- Upper skin of a six-armed drone body. Datum: body centre, x along arm 1.
- Six arm roots, 60 degrees apart, carry it. Each has M3 threads at radii 151 and 182 mm, 12.75 mm either side of the arm's line, and is 31 mm wide out to radius 186.
- Six upright side panels, 1.5 mm thick, stand midway between the arms, 153.5 mm from the centre. Each has two tabs, 9 mm long, 48 mm either side of its middle.
- A removable hatch, about 120 x 180 mm with hollow sides, lies flush in the middle.
- An antenna mast stands at (0, -139): M3 screws on a circle of 20 to 30 mm, with a lead through its centre.
- Straps hold small equipment near the mast.
- A plug needs an opening of 19 x 26 mm at (-82.5, -46). Small accessories are fastened through 2.5 mm holes at (±98.5, ±13).
- Each arm can push or pull with 500 N in the plate's plane.
- 200 a year, used outdoors, as light as possible.

The loads lie in the plane, so a flat 2 mm laminate sheet is enough: 500 N across a 38 mm lobe, less two 3.2 mm screw holes, is 500 / (31.6 x 2) = 8 MPa. Routing cuts the outline and every opening from one sheet without tooling.

The outline is a hexagon, 315 mm across flats, with a lobe over each arm root out to radius 190. Corners are rounded to 3 mm.

The hatch opening follows the hatch with a 0.8 mm seam. Twelve slots of 10 x 1.6 mm take the panel tabs. Their mouths are chamfered 0.4 mm on the underside, because the plate is lowered onto all twelve tabs at once.

Four diagonal slots round an 8 mm hole accept mast screws on any circle from 20 to 30 mm. Two slots, 88 x 3 mm, take straps. There is also a 19 x 26 mm plug opening and four 2.5 mm accessory holes.

CAD program (CadQuery, mm):

```python
"""Top plate."""

import math
import cadquery as cq


def sin(degrees):
    return math.sin(math.radians(degrees))


def cos(degrees):
    return math.cos(math.radians(degrees))


def turned(x, y, degrees):
    return x * cos(degrees) - y * sin(degrees), x * sin(degrees) + y * cos(degrees)


def corners(x, y):
    return [(x, y), (-x, y), (-x, -y), (x, -y)]


M3_CLEAR = 3.2
LEAD_IN = 0.4  # chamfer at the mouths of the tab slots
ARMS = 6
ARM_ANGLES = [k * 360 / ARMS for k in range(ARMS)]
PLATE = 2
APOTHEM, LOBE_R, LOBE_W, LOBE_ROUND = 157.5, 190, 38, 3
PANEL_R = 153.5
TAB_X = 48
TAB_SLOT = (10, 1.6)
HATCH_W, HATCH_L, HATCH_WAIST, HATCH_DIP, HATCH_ROUND, HATCH_SEAM = 123, 186, 106, 168, 8, 0.8
PLUG_AT, PLUG_OPENING, OPENING_ROUND = (-82.5, -46), (19, 26), 1.2
STRAP_YS, STRAP_SLOT = (-106, -114), (88, 3)
MAST_AT, MAST_HOLE, MAST_SLOT_R, MAST_SLOT = (0, -139), 8, 13, (12, M3_CLEAR)
ACCESSORY_HOLES, ACCESSORY_D = corners(98.5, 13), 2.5
PIVOT_R = 201.5
BLOCK_SCREWS = [(x, y) for x in (-50.5, -19.5) for y in (-12.75, 12.75)]
PLATE_SCREWS = [turned(PIVOT_R + x, y, a) for a in ARM_ANGLES for x, y in BLOCK_SCREWS]


def body():
    plate = cq.Workplane("XY").polygon(ARMS, 2 * APOTHEM / cos(180 / ARMS)).extrude(PLATE)
    # each bar makes two opposite lobes
    bar = cq.Workplane("XY").rect(2 * LOBE_R, LOBE_W).extrude(PLATE)
    for angle in ARM_ANGLES[: ARMS // 2]:
        plate = plate.union(bar.rotate((0, 0, 0), (0, 0, 1), angle))
    return plate.edges("|Z").fillet(LOBE_ROUND)


def tab_places(angle):
    return [turned(x, -PANEL_R, angle) for x in (-TAB_X, TAB_X)]


def hatch_outline():
    tips = corners(HATCH_W / 2, HATCH_L / 2)
    hollows = [(0, HATCH_DIP / 2), (-HATCH_WAIST / 2, 0), (0, -HATCH_DIP / 2), (HATCH_WAIST / 2, 0)]
    outline = cq.Workplane("XY").moveTo(*tips[0])
    for k in range(4):
        outline = outline.threePointArc(hollows[k], tips[(k + 1) % 4])
    wire = outline.close().val()
    return wire.fillet2D(HATCH_ROUND, wire.Vertices())


plate = body()
for angle in ARM_ANGLES:
    plate = plate.pushPoints(tab_places(angle)).slot2D(*TAB_SLOT, angle).cutBlind(PLATE)

# The rims of the tab slots on the bottom face
slot_mouths = plate.faces("<Z").val().innerWires()
plate = plate.newObject(slot_mouths).edges().chamfer(LEAD_IN)

hatch = cq.Workplane("XY").newObject(hatch_outline().offset2D(HATCH_SEAM)).toPending().extrude(PLATE)
plug = (
    cq.Workplane("XY", origin=(*PLUG_AT, 0))
    .rect(*PLUG_OPENING)
    .extrude(PLATE)
    .edges("|Z")
    .fillet(OPENING_ROUND)
)
mast = (
    cq.Workplane("XY", origin=(*MAST_AT, 0))
    .circle(MAST_HOLE / 2)
    .polarArray(MAST_SLOT_R, 45, 360, 4)
    .slot2D(*MAST_SLOT)
    .extrude(PLATE)
)

result = (
    plate.cut(hatch)
    .cut(plug)
    .cut(mast)
    .pushPoints([(0, y) for y in STRAP_YS])
    .slot2D(*STRAP_SLOT)
    .cutBlind(PLATE)
    .pushPoints(PLATE_SCREWS)
    .circle(M3_CLEAR / 2)
    .cutBlind(PLATE)
    .pushPoints(ACCESSORY_HOLES)
    .circle(ACCESSORY_D / 2)
    .cutBlind(PLATE)
)
```
